A charging opening, 124 × 28 mm with rounded corners, is cut in the side of a curved 2 mm canopy. A flush lid closes it. Your part sits behind the opening, on the canopy's inside, and gives the lid something to lie on and hold to; three a year.

Lengths run forward from the opening's middle:
- the lid is 0.5 mm smaller than the opening all round;
- a hook at its rear end, 10 mm wide and 3 mm thick, reaches 2 mm behind its support, and its bearing face lies 74.8 mm from the canopy's middle plane;
- one M3 screw holds its front, 50 mm ahead, in a threaded insert 4 mm across and 5 mm long.

A charging plug of 16 mm diameter must pass 40 mm behind the middle, 1 mm above the opening's long axis. The only load is the screw's pull and a hand on the plug.

The frame has to follow a curved shell, form a ledge, catch a hook and hold an insert. Printing in PA12 gives all four in one piece.

It is 7 mm thick, so the 5 mm insert sits in solid nylon. Outside it overlaps the opening by 5 mm all round, which is the bond to the canopy, with 0.15 mm left for adhesive.

Inside, a ledge 3 mm wide carries the lid on three sides. At the front the ledge widens to 21 mm as a pad for the insert, in a 4 mm hole. That leaves a clear window of 100 × 22 mm, shifted to the rear, where the plug goes in.

A pocket 11 mm wide and 3 mm deep is cut in the rear ledge. The lid's hook slides into it and then bears behind the ledge, so one screw is enough.

CAD program (build123d, mm):

```python
"""Window frame. Bonded inside the canopy: a rebate for the lid, with a pad for its screw and a ledge for its hook.

Drawn in place in the aircraft, whose fuselage the canopy tops: x points forward, y to the left from the middle plane, z up.
The opening's middle lies at x = 1056, z = 113 on the right side, where y is negative; its long axis falls 3 degrees toward the front."""

import math
from bisect import bisect
from build123d import *

BOND = 0.15
ROWS = [(-2046, 9, 26, 50, 0), (-2000, 22, 6, 56, 0), (-1920, 31, -4, 60, 0), (-1810, 34, -6, 62, 0), (-1480, 39, -9, 69, 0),
        (-1260, 45, -11, 78, 0), (-1040, 53, -12, 93, 0), (-820, 62, -13, 112, 0.03), (-570, 78, -18, 135, 0.2),
        (-360, 94, -22, 157, 0.34), (-180, 106, -26, 177, 0.3), (-70, 111, -28, 190, 0.25), (-20, 112, -29, 202, 0.23),
        (25, 113, -30, 217, 0.22), (80, 114, -31, 226, 0.2), (200, 116, -34, 231, 0.14), (350, 118, -38, 234, 0.08),
        (500, 118, -45, 231, 0.04), (650, 116, -51, 222, 0), (850, 108, -57, 196, 0), (1060, 94, -58, 157, 0),
        (1220, 75, -52, 114, 0), (1320, 58, -43, 80, 0), (1390, 41, -31, 51, 0), (1422, 29, -23, 35, 0),
        (1440, 17, -14, 20, 0), (1448, 8, -6, 10, 0)]
WALL = 2
WINDOW, WINDOW_AT, WINDOW_TILT = (124, 28), (1056, 113), -3
WINDOW_SCREW_X, WINDOW_LAP, WINDOW_REBATE, WINDOW_FRAME, WINDOW_PAD = 1106, 5, 3, 7, 18
LID_HOOK = (3, 10)
LID_HOOK_Y = -75
LID_HOOK_REACH = 2


def between(a, b, count):
    return [a + (b - a) * k / count for k in range(count + 1)]


def body_row(x):
    """Half width, keel, crown and droop of the fuselage at x, on a smooth curve through ROWS."""
    def slope(j, i):
        p, q, r = ROWS[max(j - 1, 0)], ROWS[j], ROWS[min(j + 1, len(ROWS) - 1)]
        if p is q or q is r:
            return (r[i] - p[i]) / (r[0] - p[0])
        return ((q[i] - p[i]) / (q[0] - p[0]) * (r[0] - q[0]) + (r[i] - q[i]) / (r[0] - q[0]) * (q[0] - p[0])) / (r[0] - p[0])

    k = min(max(bisect([r[0] for r in ROWS], x) - 1, 0), len(ROWS) - 2)
    a, b = ROWS[k], ROWS[k + 1]
    h = b[0] - a[0]
    t = (x - a[0]) / h
    return [(1 + 2 * t) * (1 - t) ** 2 * a[i] + t * (1 - t) ** 2 * h * slope(k, i) + t * t * (3 - 2 * t) * b[i] + t * t * (t - 1) * h * slope(k + 1, i) for i in range(1, 5)]


def body_curve(x, s):
    """The fuselage: s is 0 at the crown, 1 at the keel, and negative on the right side."""
    half, keel, crown, droop = body_row(x)
    c = math.cos(math.pi * s)
    return x, (keel + crown) / 2 + (crown - keel) / 2 * c, half * math.sin(math.pi * s) * (1 - droop * c)


def lean(curve, t, s):
    """The outward normal within the section, and how fast the surface moves that way along the body."""
    (_, a0, b0), (_, a1, b1) = curve(t, s - 1e-4), curve(t, s + 1e-4)
    run = math.hypot(a1 - a0, b1 - b0)
    na, nb = (b1 - b0) / run, (a0 - a1) / run
    (y0, a0, b0), (y1, a1, b1) = curve(t - 0.01, s), curve(t + 0.01, s)
    return na, nb, ((a1 - a0) * na + (b1 - b0) * nb) / (y1 - y0)


def inset(curve, t, s, depth, rounded=False):
    """A point that lies depth under the surface. Round a tip the whole section moves inboard as well."""
    y, a, b = curve(t, s)
    na, nb, slope = lean(curve, t, s)
    rim = lean(curve, t, 0)[2] if rounded else 0
    shift = depth * rim / math.hypot(1, rim)
    inward = depth * math.hypot(1, slope) - shift * slope
    return y + shift, a - inward * na, b - inward * nb


def on_body(x, a, b):
    return Vector(x, b, a)


def spline(points):
    points = list(points)
    return Edge.make_spline(points, parameters=list(range(len(points))))


def hull(curve, place, stations, s0, s1, depth=0, rounded=False):
    """The solid under the surface from s0 to s1, closed by a flat."""
    sections = [[place(*inset(curve, t, s, depth, rounded)) for s in between(s0, s1, max(8, round(20 * abs(s1 - s0))))] for t in stations]
    return Solid.make_loft([Wire([spline(points), Edge.make_line(points[-1], points[0])]) for points in sections])


def body_stations(x0, x1, step=30):
    return between(x0, x1, max(4, round((x1 - x0) / step)))


def body_arch(x0, x1, s0, s1, depth=0, step=30):
    return hull(body_curve, on_body, body_stations(x0, x1, step), s0, s1, depth)


def solve(value, low, high):
    """Where value changes its sign between low and high."""
    rising = value(high) > value(low)
    for _ in range(40):
        middle = (low + high) / 2
        low, high = (middle, high) if (value(middle) < 0) == rising else (low, middle)
    return middle


def body_plane(x, s):
    """The plane that touches the fuselage; its z points outward."""
    at = lambda dx, ds: on_body(*body_curve(x + dx, s + ds))
    along = at(0.5, 0) - at(-0.5, 0)
    return Plane(at(0, 0), x_dir=along, z_dir=along.cross(at(0, 1e-3) - at(0, -1e-3)))


def body_s(x, z):
    return solve(lambda s: body_curve(x, s)[1] - z, 0, 1)


def window_face(grow):
    with BuildSketch() as window:
        with Locations(WINDOW_AT):
            RectangleRounded(WINDOW[0] + 2 * grow, WINDOW[1] + 2 * grow, 9 + grow, rotation=WINDOW_TILT)
    return window.sketch


def window_arch(depth):
    return body_arch(WINDOW_AT[0] - WINDOW[0], WINDOW_AT[0] + WINDOW[0], -0.6 - depth / 100, depth / 100, depth)


def window_screw():
    z = WINDOW_AT[1] + (WINDOW_SCREW_X - WINDOW_AT[0]) * math.tan(math.radians(WINDOW_TILT))
    return Location(body_plane(WINDOW_SCREW_X, -body_s(WINDOW_SCREW_X, z)))


LID_HOOK_AT = Pos(WINDOW_AT[0], LID_HOOK_Y, WINDOW_AT[1]) * Rot(0, -WINDOW_TILT, 0) * Pos(WINDOW_REBATE - WINDOW[0] / 2, 0, 0)

with BuildPart() as frame:
    add(window_arch(WALL + BOND))
    add(window_arch(WALL + BOND + WINDOW_FRAME), mode=Mode.SUBTRACT)
    with BuildSketch(Plane.XZ):
        add(window_face(WINDOW_LAP))
        with Locations(Pos(*WINDOW_AT) * Rot(0, 0, WINDOW_TILT) * Pos(-WINDOW_PAD / 2, 0)):
            RectangleRounded(WINDOW[0] - 2 * WINDOW_REBATE - WINDOW_PAD, WINDOW[1] - 2 * WINDOW_REBATE, 6, mode=Mode.SUBTRACT)
    extrude(amount=200, mode=Mode.INTERSECT)
    with Locations(LID_HOOK_AT):
        Box(2 * (LID_HOOK_REACH + 1), 20, LID_HOOK[1] + 1, align=(Align.CENTER, Align.MIN, Align.CENTER), mode=Mode.SUBTRACT)
    with Locations(window_screw()):
        Cylinder(2, 30, mode=Mode.SUBTRACT)

result = frame.part
```
